Torque travels along our roller conveyor by short chain loops, and this sprocket sits on every roller. The chain is ANSI 40: 12.7 mm pitch, 7.85 mm between inner plates.

Each loop joins two equal sprockets at 114.3 mm centres and must close without a cranked link. The next loop in the same plane starts on the following roller, another 114.3 mm on. On two rollers a longer drive chain takes the loop's place and wraps only 101 degrees.

The sprocket slides on to a 63.9 mm land of the roller tube, against a 65.4 mm shoulder, and is welded there. In a jam it sees 120 N m.

On the last roller a sensor counts the teeth at 43.1 rpm and stops the motor if fewer than 14 pass in a second.

Chains are oiled by brush, indoors. Our shop can't harden steel. Quantity: 2,400 a year.

Tooth count comes first. Two centre distances are 18 pitches, so 22 teeth make a loop of 40, an even number that needs no cranked link. Twenty would also close, but would leave 4.5 mm of steel between tooth root and bore instead of 8.5. It would also pass the sensor at 14.4 teeth a second, barely above its limit; 22 give 15.8.

The pitch circle is 89.24 mm, so a jam pulls 120 / 0.0446 = 2,690 N. Even the 101 degree wrap spreads that over about six teeth. I use C45 plate because the teeth stay unhardened and C45 is stronger than mild steel. It has to be preheated for welding.

The blank is lasered, the teeth are milled, and the bore is turned to 64 mm for a sliding fit. The teeth are 7.2 mm wide, 0.65 less than the chain's inside, and taper to 4.3 mm at the tips to guide it on.

The part in CadQuery (millimetres):

```python
"""Outer roller sprocket."""

import math
import cadquery as cq

INCH = 25.4
CHAIN_PITCH = INCH / 2
CHAIN_ROLLER = 7.92
TEETH, TOOTH_W = 22, 7.2
PITCH_R = CHAIN_PITCH / 2 / math.sin(math.pi / TEETH)
TIP_R = 48  # full teeth, ANSI B29.1
SEAT_R, FLANK_R = 0.505 * CHAIN_ROLLER + 0.069 * CHAIN_ROLLER ** (1 / 3), 0.12 * CHAIN_ROLLER * (TEETH + 2)  # ISO 606, with its widest seat
SEAT_ANGLE, FLANK_ANGLE = 130 - 90 / TEETH, 20
TOOTH_TAPER, TOOTH_TAPER_L = 1.5, 6
SPROCKET_BORES, SPROCKET_CHAMFER, FIRST_GAP = (65.5, 64), 0.3, 90  # inner and outer row


def tooth_flank():
    """Root, middle and tip of the flank on the +y side of a gap that opens to +x."""
    toward = math.radians(180 - SEAT_ANGLE / 2)
    x = PITCH_R + (SEAT_R + FLANK_R) * math.cos(toward)
    y = (SEAT_R + FLANK_R) * math.sin(toward)
    angles = [toward + math.radians(a) for a in (0, FLANK_ANGLE / 2, FLANK_ANGLE)]
    return [(x - FLANK_R * math.cos(a), y - FLANK_R * math.sin(a)) for a in angles]


def tooth_gap():
    """One gap of an ANSI 40 sprocket, open to +x."""
    root, middle, tip = tooth_flank()
    return (
        cq.Workplane("XY")
        .moveTo(*tip)
        .threePointArc(middle, root)
        .threePointArc((PITCH_R - SEAT_R, 0), (root[0], -root[1]))
        .threePointArc((middle[0], -middle[1]), (tip[0], -tip[1]))
        .close()
        .extrude(TOOTH_W, both=True)
    )


def toothed_plate(bore, first_gap):
    half, root = TOOTH_W / 2, TIP_R - TOOTH_TAPER_L
    bore_r, c = bore / 2, SPROCKET_CHAMFER
    plate = (
        cq.Workplane("XZ")
        .polyline([
            (bore_r + c, -half), (root, -half), (TIP_R, TOOTH_TAPER - half), (TIP_R, half - TOOTH_TAPER),
            (root, half), (bore_r + c, half), (bore_r, half - c), (bore_r, c - half),
        ])
        .close()
        .revolve(360, (0, 0, 0), (0, 1, 0))
    )
    gap = tooth_gap()
    for i in range(TEETH):
        plate = plate.cut(gap.rotate((0, 0, 0), (0, 0, 1), first_gap + i * 360 / TEETH))
    return plate


bore = SPROCKET_BORES[1]

result = toothed_plate(bore, FIRST_GAP)
```
